A slip ring round a robot's tool flange takes control signals to the torch, and its outer half must be kept from turning with the flange at up to 500°/s. The nearest fixed point is the wrist reducer's flange, whose M3 screws lie 35.5 mm from the axis; one of them may hold this part. Inside those screws the reducer's case rises with a radius of 31 mm. The slip ring's outer half has a radius of 48 mm and, in line with the screw, a flat pad facing outward at 49 mm, with an M3 thread 33 mm above the reducer's flange. Drag and cable together pull with no more than 10 N in any direction. Spatter is about, and 250 are wanted a year.

Ten newtons between two M3 screws calls for no more than a bent strip. I laser-cut it from 2 mm S235, 8 mm wide, fold it once and zinc plate it.

The foot lies under the reducer's screw and starts 4 mm inside it, at 31.5 mm from the axis, which clears the case by half a millimetre. It runs outward to a right-angle bend of 2 mm inside radius. The upright's inner face then stands at 49 mm, flat on the pad and 1 mm clear of the ring. Its hole is 33 mm above the foot's underside, and the strip ends 5 mm beyond it.

In the weak direction 10 N at 33 mm bends the upright to 330 / 5.33 = 62 MPa and, with the foot's own give, moves it about 0.2 mm. Both holes are 3.4 mm, and their play takes up the tolerance of the fold.

The part in FreeCAD (millimetres):

```python
"""Ring stay. x = 0 is the foot's inner end, 31.5 from the tool flange's axis, and x points outward; z = 0 is the foot's underside, on the reducer's flange."""

import math
import FreeCAD as App
import Part
from FreeCAD import Vector

CLEAR = {3: 3.4, 4: 4.5, 5: 5.5, 6: 6.6, 8: 9, 10: 11, 12: 13.5, 16: 18}
# hollow strain wave reducer 50:1, 21 N m, flange 80, with crossed roller bearing
HAND = {"flange": 8, "face": 27, "circle": 71}
FLANGE_THICK = 10

SLIP_RING_PAD = 49
STAY_FOOT = 4
STAY_SCREW_AT = 4
STAY_RISE = HAND["face"] - HAND["flange"] + FLANGE_THICK + STAY_SCREW_AT - 4

thickness, radius, width = 2, 2, 8
legs = (SLIP_RING_PAD - 2 - HAND["circle"] / 2 + STAY_FOOT, STAY_RISE + 5)

outer = radius + thickness
bend = Vector(legs[0], -width / 2, outer)  # centre of the bend
top = outer + legs[1]


def at(x, z):
    return Vector(x, -width / 2, z)


def bend_arc(r):
    """The quarter circle from the foot up to the upright leg."""
    s = r * math.sin(math.pi / 4)
    return Part.Arc(bend + Vector(0, 0, -r), bend + Vector(s, 0, -s), bend + Vector(r, 0, 0)).toShape()


profile = Part.Wire([
    Part.LineSegment(at(0, 0), at(legs[0], 0)).toShape(),
    bend_arc(outer),
    Part.LineSegment(at(legs[0] + outer, outer), at(legs[0] + outer, top)).toShape(),
    Part.LineSegment(at(legs[0] + outer, top), at(legs[0] + radius, top)).toShape(),
    Part.LineSegment(at(legs[0] + radius, top), at(legs[0] + radius, outer)).toShape(),
    bend_arc(radius),
    Part.LineSegment(at(legs[0], thickness), at(0, thickness)).toShape(),
    Part.LineSegment(at(0, thickness), at(0, 0)).toShape(),
])
part = Part.Face(profile).extrude(Vector(0, width, 0))

foot_hole = Part.makeCylinder(CLEAR[3] / 2, thickness + 2, Vector(STAY_FOOT, 0, -1))
leg_hole = Part.makeCylinder(CLEAR[3] / 2, thickness + 2, Vector(legs[0] + radius - 1, 0, outer + STAY_RISE), Vector(1, 0, 0))

result = part.cut(foot_hole).cut(leg_hole)
Part.show(result)
```
